A quadcopter's carbon arms, 25 mm outside, are gripped at both ends by one repeated part that closes on the tube from one side. Sixteen work in facing pairs at the motors; four press the tubes' roots into half-round cradles in the body.

- Datum: the tube's axis. M3 through bolts pass at 15.5 mm to each side.
- Motor and leg plates, 40 mm wide, lie flat against the parts 16.5 mm above and below the axis.
- At the root the cradle is 7 mm long at its full width.
- In four places a 2 x 5 mm steel dowel, midway between the bolts, must key the tube's 1 mm wall against turning.
- Each motor gives 42 N of thrust and 1.0 N m of torque, shared by two pairs 46 mm apart. A hard landing presses the root into its cradle with 350 N, away from this part.
- Tubes must come out again undamaged.
- 4,000 a year.

One shape has to serve at motor and root, so I make it a half clamp with a flat back: 38 mm wide, 6 mm along the tube, milled from 6061 and anodised.

The half bore is 25 mm across, but the split face stops 0.25 mm short of the tube's axis. A facing pair therefore keeps a 0.5 mm gap, and the bolts pull on the tube instead of closing metal on metal. Nothing is glued: with the bolts out and the half that holds the dowel lifted off, a tube comes free unharmed.

The back lies 16.5 mm from the axis, which leaves a 4 mm crown. A 1.99 mm hole through it holds the dowel by a press fit, and the last 1 mm of the dowel reaches through the tube's wall. Every half gets this hole, so there is only one part to stock.

The bolt holes are 3.4 mm. At the split they leave 1.3 mm of metal beside the bore and as much to either face, the thinnest places. Bolt torque has to be controlled above all for the tube: the split never closes, so its 1 mm wall takes the bolts' whole pull. I set 0.3 N m. That gives about 0.3 / (0.2 x 0.003) = 500 N a bolt, so 1,000 N on 25 x 6 mm or 6.7 N/mm², and 6.7 x 12.5 / 1 = 84 N/mm² of compression round the wall. The 1 N m or so that is usual for M3 would more than treble this and could crush the tube.

CAD program (FreeCAD, mm):

```python
"""Tube clamp. Half a clamp; the tube's axis is z."""

import FreeCAD as App
import Part
from FreeCAD import Vector

ARM_D = 25
DOWEL_SEAT = 1.99
CLAMP_W, CLAMP_H, CLAMP_T, CLAMP_GAP = 38, 16.5, 6, 0.5
CLAMP_BOLT = 15.5
M3_CLEAR = 3.4

clamp = Part.makeBox(CLAMP_W, CLAMP_H - CLAMP_GAP / 2, CLAMP_T, Vector(-CLAMP_W / 2, CLAMP_GAP / 2, -CLAMP_T / 2))
corners = [e for e in clamp.Edges if abs(e.CenterOfMass.y - CLAMP_H) < 1e-6 and abs(e.CenterOfMass.z) < 1e-6]
clamp = clamp.makeFillet(0.5, corners)
clamp = clamp.cut(Part.makeCylinder(ARM_D / 2, CLAMP_T, Vector(0, 0, -CLAMP_T / 2)))

for x, diameter in ((-CLAMP_BOLT, M3_CLEAR), (CLAMP_BOLT, M3_CLEAR), (0, DOWEL_SEAT)):
    clamp = clamp.cut(Part.makeCylinder(diameter / 2, CLAMP_H, Vector(x, 0, 0), Vector(0, 1, 0)))

result = clamp
Part.show(result)
```
